A welded pedestal lifts a robot arm above the carriage of its track, and this is the pedestal's rear wall, between a base plate and a top plate 187 mm apart. Distances are from the wall's middle and foot. Side walls 20 mm thick meet its inner face, centred at ±172 mm; outer ribs 20 mm thick meet its outer face at 0 and ±172. Near the wall the base plate is cut back to ±218, while the top plate reaches ±270. Two M12 screws at ±235, with the tops of their heads 25 mm below the foot, must come out upward past the wall's ends. The arm can press on the wall with 17.5 kN. A grease cartridge, 50 mm across, stands inside at 116 mm from the middle, 36 to 112 mm up, and is changed through this wall. The yearly number is 100.

Strength hardly matters: 17.5 kN on what is left beside the openings, about 4,800 mm², is under 4 MPa. I use 20 mm S235 for stiffness under the arm and for solid welds to walls and ribs of the same thickness.

The ends slope. At the foot the wall stops at ±216, inside the cut-back base. It widens to ±262 at the head, so that its ends act as ribs under the top plate's overhang. The slope leaves 65 mm of height over the inner side of each screw's head, enough to draw a 42 mm screw with a short key.

Two windows, 105 x 115 mm, start 35 mm up. The cartridge stands 6 mm past the outer edge of one, so it is moved toward the middle and then passes through. A single wide window would leave nothing behind the middle rib, so a 60 mm post stays between them. Beyond each window, 27 mm remain to the side wall's weld.

The outline is plasma-cut, with 15 mm window corners. Edges are broken by 0.5 mm before welding, while they can still be reached.

The part in FreeCAD (millimetres):

```python
"""Riser rear wall."""

import FreeCAD as App
import Part
from FreeCAD import Vector

EDGE_BREAK = 0.5  # on the cut edges of plates and sheets, for hands, cables and paint
RISER_H = 235
RISER_T = 24
WALL_T = 20
WALL_H = RISER_H - 2 * RISER_T
WALL_FOOT, WALL_HEAD = 216, 262
WINDOW_X, WINDOW_Z, WINDOW_R, MULLION = 135, (35, 150), 15, 60
windows = [(-WINDOW_X, -MULLION / 2), (MULLION / 2, WINDOW_X)]

outline = Part.makePolygon([
    Vector(-WALL_FOOT, 0, 0),
    Vector(WALL_FOOT, 0, 0),
    Vector(WALL_HEAD, WALL_H, 0),
    Vector(-WALL_HEAD, WALL_H, 0),
    Vector(-WALL_FOOT, 0, 0),
])
wall = Part.Face(outline).extrude(Vector(0, 0, WALL_T))

for x0, x1 in windows:
    window = Part.makeBox(x1 - x0, WINDOW_Z[1] - WINDOW_Z[0], WALL_T + 2, Vector(x0, WINDOW_Z[0], -1))
    corners = [e for e in window.Edges if abs(e.CenterOfMass.z - WALL_T / 2) < 0.01]
    wall = wall.cut(window.makeFillet(WINDOW_R, corners))

# all edges of the front and back faces
rims = [e for e in wall.Edges if abs(e.CenterOfMass.z - WALL_T / 2) > WALL_T / 2 - 0.01]
wall = wall.makeChamfer(EDGE_BREAK, rims)

result = wall
Part.show(result)
```
